- Carries a roller at the rear of a pool cleaner, so that the roller and not the shell meets the pool wall.
- Datum: centre of a flat seat inside the housing. r is rearward, h is up, mm.
- The seat lies at the bottom of a round passage 9.2 across, and has a 4.4 hole reached from its far side.
- The housing's outer surface, on which the piece lies, runs through (r, h): (39.7, −37), (35.9, −27), (33.7, −23), (30.9, −19), (23.9, −12), (17.9, 20).
- Roller: 23 across, 8 wide, axis crosswise at r 49.6, h −26. It turns freely on a grooved steel pin, 4 × 14, that must not stick out sideways.
- Load: 95 N on the roller toward the machine, when it rests on its tail full of water.
- Chlorinated water, sand, sun. 60,000 a year.

The load points toward the housing, so the piece is a tongue whose back follows the given surface and bears on it; the screw only holds it there. A boss 8.6 mm across runs down the passage to the seat, with a 3.2 mm pilot for a 4 mm thread-forming screw.

The tongue sweeps out to a slot, 9.4 mm wide at the axis, between two cheeks. Each cheek is 2.3 mm thick at the pin: 95 N / (2 × 2.3 × 4) = 5 MPa, little for acetal, which also takes the knocks. Holes of 3.95 mm hold the pin. Recesses of 7 mm leave exactly 14 mm between their floors, so its ends lie flush. The roller stands at least 5 mm proud of the face.

It is injection moulded, with sliding pins for the cross holes. The tongue and cheeks are cored from behind to avoid thick sections. The cores in the cheeks are narrow, 1.2 to 1.6 mm at their far ends, and leave an outer skin of 1.1 to 1.4 mm there. Cores that reached 0.8 mm further out would leave only 0.3 to 0.6 mm, too thin to fill reliably or to take knocks.

The part in build123d (millimetres):

```python
"""Bumper. A tongue that lies on the housing and sweeps out to a slot for the roller, with a long boss for its screw.

The brief's datum, the seat's centre, is at (0, -158.9, 230) here; r runs toward -y and h toward +z."""

import math
from build123d import *

DRAFT = 1
LEAST = 0.6
PILOT = 3.2
BOSS = 8.6
TUB_REAR = -157
BUMPER_SCREW_Z = 230
BUMPER = [(194.5, -204, 7.6, 6), (195, -213, 11, 8), (210, -215, 12, 8.4), (212.5, -197, 12.2, 10.6), (221, -188.6, 12.2, 11), (237, -185, 9.8, 9), (246, -182.8, 5.4, 4.8), (246.6, -182, 2, 1.6)]  # z, y of its face, half widths
BUMPER_BACK = [(-198.6, 193), (-194.8, 203), (-192.6, 207), (-189.8, 211), (-182.8, 218), (-176.8, 250)]  # y and z of the housing's outer surface, on which it lies
ROLLER_Y, ROLLER_Z, ROLLER_D, ROLLER_W, ROLLER_PIN, ROLLER_PIN_L, PIN_RECESS = -208.5, 204, 23, 8, 4, 14, 7


def tan(degrees):
    return math.tan(math.radians(degrees))


def both(half):
    """An outline that is symmetric about u = 0, from its right half."""
    return [*half, *((-p[0], *p[1:]) for p in reversed(half))]


def shifted(points, by):
    """A closed outline of corners (u, v) or (u, v, radius), grown all round."""
    way = math.copysign(1, sum(a[0] * b[1] - b[0] * a[1] for a, b in zip(points, [*points[1:], points[0]])))
    out = []
    for a, p, b in zip([points[-1], *points], points, [*points[1:], points[0]]):
        u, v = Vector(p[0] - a[0], p[1] - a[1]).normalized(), Vector(b[0] - p[0], b[1] - p[1]).normalized()
        step = Vector(u.Y + v.Y, -u.X - v.X) * (way * by / (1 + u.dot(v)))
        out.append((p[0] + step.X, p[1] + step.Y, *(r + by * way * math.copysign(1, u.cross(v).Z) for r in p[2:])))
    return out


def sketch(points, plane=Plane.XY):
    """A face from corners (u, v), or (u, v, radius) where one is rounded."""
    runs = []
    for a, p, b in zip([points[-1], *points], points, [*points[1:], points[0]]):
        at = Vector(*p[:2])
        u, v = (Vector(*a[:2]) - at).normalized(), (Vector(*b[:2]) - at).normalized()
        if len(p) > 2 and p[2] > 0:
            half = math.acos(u.dot(v)) / 2
            back = p[2] / math.tan(half)
            runs.append([at + u * back, at + (u + v).normalized() * (p[2] / math.sin(half) - p[2]), at + v * back])
        else:
            runs.append([at])
    edges = []
    for run, following in zip(runs, [*runs[1:], runs[0]]):
        edges += [Edge.make_three_point_arc(*run)] if len(run) > 1 else []
        edges += [Edge.make_line(run[-1], following[0])] if (run[-1] - following[0]).length > 1e-6 else []
    face = Face(Wire(edges))
    return plane * (face if face.normal_at().Z > 0 else -face)


def rectangle(w, h, r=0, at=(0, 0)):
    return [(at[0] + i * w / 2, at[1] + j * h / 2, *([r] if r else [])) for i, j in ((1, -1), (1, 1), (-1, 1), (-1, -1))]


def prism(points, start, end, draft=0, plane=Plane.XY):
    """The outline at start, drawn along the plane's normal to end; draft narrows it on the way, a negative one widens it."""
    if draft < 0:
        return prism(shifted(points, abs(end - start) * tan(-draft)), end, start, -draft, plane)
    face, way = sketch(points), Vector(0, 0, abs(end - start))
    solid = Solid.extrude_taper(face, way, draft) if draft else Solid.extrude(face, way)
    return plane * (Pos(0, 0, start) * (solid if solid.center().Z * (end - start) > 0 else solid.mirror(Plane.XY)))


def turned(points, plane=Plane.XY):
    """A section of corners (r, z) or (r, z, radius), revolved about the plane's normal."""
    return plane * Solid.revolve(sketch(points, Plane.XZ), 360, Axis.Z)


def pin(d, start, end, draft=LEAST, at=(0, 0), plane=Plane.XY):
    """A round boss or core, d across at start; draft narrows it toward end."""
    return plane * (Pos(*at) * turned([(0, start), (d / 2, start), (d / 2 - abs(end - start) * tan(draft), end), (0, end)]))


def spans(count, sharp, closed):
    """A control polygon as parabolas from the middle of one leg to the middle of the next; each control point is the mean of two corners."""
    out = []
    for i in range(count):
        a, b = (i - 1) % count, (i + 1) % count
        if i not in sharp:
            out.append([(a, a if a in sharp else i), (i, i), (b, b if b in sharp else i)])
        elif b in sharp and (closed or b):
            out.append([(i, i), (b, b)])
    return out


def inset(net, wall):
    """A control net moved inward by wall; its first and last rows stay in their planes."""
    rows, count = len(net), len(net[0])
    normal = lambda i, j: (net[i + 1][(j + 1) % count] - net[i][j % count]).cross(net[i + 1][j % count] - net[i][(j + 1) % count]).normalized()
    middle = sum((p for row in net for p in row), Vector()) / (rows * count)
    way = math.copysign(1, sum(normal(i, j).dot(middle - net[i][j]) for i in range(rows - 1) for j in range(count)))
    out = []
    for i, row in enumerate(net):
        flat = sum((a.cross(b) for a, b in zip(row, [*row[1:], row[0]])), Vector()).normalized()
        out.append([])
        for j, p in enumerate(row):
            round_it = [normal(k, m) for k in (i - 1, i) if 0 <= k < rows - 1 for m in (j - 1, j)]
            n = sum(round_it, Vector())
            n = (n - flat * n.dot(flat) if i in (0, rows - 1) else n).normalized()
            out[-1].append(p + n * (way * wall * len(round_it) / sum(n.dot(m) for m in round_it)))
    return out


def sculpted(rows, wall=0, sharp=()):
    """A smooth solid inside a net of control points: closed rows, one after another. sharp: the columns that are creases. With wall: the room inside."""
    net = [[Vector(p) for p in row] for row in rows]
    net = inset(net, wall) if wall else net
    across, along = spans(len(net[0]), sharp, True), spans(len(net), (0, len(net) - 1), False)
    point = lambda r, c: sum((net[i][j] for i in r for j in c), Vector()) / 4
    faces = [Face.make_bezier_surface([[point(r, c) for c in a] for r in b]) for a in across for b in along]
    faces += [Face(Wire([Edge.make_bezier(*(point((i, i), c) for c in a)) for a in across])) for i in (0, len(net) - 1)]
    return Solid(Shell(faces))


def pair(solid):
    """A feature of the right side, and its mirror image on the left."""
    return [solid, solid.mirror(Plane.YZ)]


SIDE = Plane.YZ  # sketches in y and z, drawn along x
BACK = Plane.XZ  # sketches in x and z, drawn toward the rear


def bumper_pocket():
    """Cores the tongue and both cheeks from behind; the cheeks keep an outer skin of at least 1 mm."""
    floor = [(-194, 190), (-194, 204), (-195.2, 210.6), (-186.6, 218, 10), (-180.6, 246), (-150, 246), (-150, 190)]
    tongue = prism(both([(8.6, 205), (9.4, 226, 40), (4.6, 242.5, 4)]), 175, 200, LEAST, BACK) & prism(floor, -20, 20, plane=SIDE)
    return tongue.fuse(*pair(prism([(6.2, 199), (7.8, 199), (8.2, 209.6), (6.2, 209.6)], 186, 204, LEAST, BACK)))


rows = [[(x, y, z) for x, y in both([(0.75 * front_x, front), (front_x, front + 0.2), (front_x + 0.3, front + 3), (back_x, -172)])] for z, front, back_x, front_x in BUMPER]
clear = ROLLER_D / 2 + 0.6
slot = prism(rectangle(ROLLER_W + 1, 40, at=(0, ROLLER_Z)), 190, 225, -LEAST, BACK) & prism(
    [(-230, 185), (-185, 185), (-185, 203), (ROLLER_Y + clear, 203), (ROLLER_Y + clear, ROLLER_Z + clear, clear), (-230, ROLLER_Z + clear + 0.6)], -20, 20, plane=SIDE)
with BuildPart() as bumper:
    add(sculpted(rows, sharp=(3, 4)))
    add([prism([*BUMPER_BACK, (-150, 250), (-150, 193)], -20, 20, plane=SIDE), bumper_pocket(), slot], mode=Mode.SUBTRACT)
    add(pin(BOSS, 185, -TUB_REAR + 1.9, 0.55, (0, BUMPER_SCREW_Z), BACK))
    add([pin(PILOT, -TUB_REAR + 1.9, 183.5, at=(0, BUMPER_SCREW_Z), plane=BACK), pin(ROLLER_PIN - 0.05, -20, 20, 0, (ROLLER_Y, ROLLER_Z), SIDE),
         *pair(pin(PIN_RECESS, ROLLER_PIN_L / 2, 20, -DRAFT, (ROLLER_Y, ROLLER_Z), SIDE))], mode=Mode.SUBTRACT)

result = bumper.part
```
